The wearer of a haptic glove raises its strength without looking, so this key must be told by touch from its neighbour.

- Datum: the axis of its switch, on top of the rubber membrane that covers it. The switch needs 3.1 N and travels 0.25 mm.
- It shares an oblong opening in the lid, 14 x 7.4 mm, with a second key whose switch is 6.8 mm away along the opening. The opening's centre lies midway between the two.
- The lid's face is 1.9 mm above the datum. Under the lid a recess, 16 x 9.4 mm, leaves 1.1 mm of height.
- It can't fall out, and a flat surface that knocks the lid must not press it.
- Sweat and skin grease.
- 200 a year; no mould.

The key is one half of an oblong, 6.8 mm wide, with 0.3 mm of play in the opening and 0.3 to its neighbour. That is enough for sintered PA12 to slide without fitting by hand.

It is 1.7 mm high, so its top lies 0.2 below the lid and a table edge laid flat across the pod doesn't reach it. A finger's soft pad still does. The top's outer edge is rounded by 0.6.

A flange 1 mm wide and 0.8 thick runs round the outside, and the lid's recess holds it captive. It has 0.3 mm free above, so the lid never preloads the switch. The flange stops at the split, where the other key begins.

A plus sign, 3.4 mm across with 0.6 mm strokes, is sunk 0.3 into the top. The finger can feel it, and there is no print to wear off.

The model, in build123d:

```python
"""Plus key. One half of the oblong key, about its switch; the round end points to +y."""

from build123d import *

POD_TOP = 19
PLAY = 0.3
LEVEL_L = 13.4
LEVEL_W = 6.8
KEY_SUNK, KEY_FLANGE, KEY_FLANGE_T, KEY_MARK = 0.2, 1, 0.8, 0.3  # a flat face that knocks the pod presses no key
MEMBRANE_T = 0.3
SWITCH_PITCH = 6.8
SWITCH_H = 4.3
BOARD_Z = 11.5
BOARD_T = 1
BOARD_TOP = BOARD_Z + BOARD_T
KEY_Z = BOARD_TOP + SWITCH_H + MEMBRANE_T
plus = True

top = POD_TOP - KEY_SUNK - KEY_Z
with BuildPart() as key:
    with BuildSketch():
        with Locations((0, -SWITCH_PITCH / 2)):
            SlotOverall(LEVEL_L, LEVEL_W, rotation=90)
    extrude(amount=top)
    fillet(key.edges().group_by(Axis.Z)[-1], 0.6)
    with BuildSketch():
        with Locations((0, -SWITCH_PITCH / 2)):
            SlotOverall(LEVEL_L + 2 * KEY_FLANGE, LEVEL_W + 2 * KEY_FLANGE, rotation=90)
    extrude(amount=KEY_FLANGE_T)
    split(bisect_by=Plane.XZ.offset(SWITCH_PITCH / 2 - PLAY / 2), keep=Keep.BOTTOM)
    with BuildSketch(Plane.XY.offset(top)):  # marks that the finger finds by touch
        with Locations((0, -0.4)):
            Rectangle(3.4, 0.6)
            if plus:
                Rectangle(0.6, 3.4)
    extrude(amount=-KEY_MARK, mode=Mode.SUBTRACT)

result = key.part
```
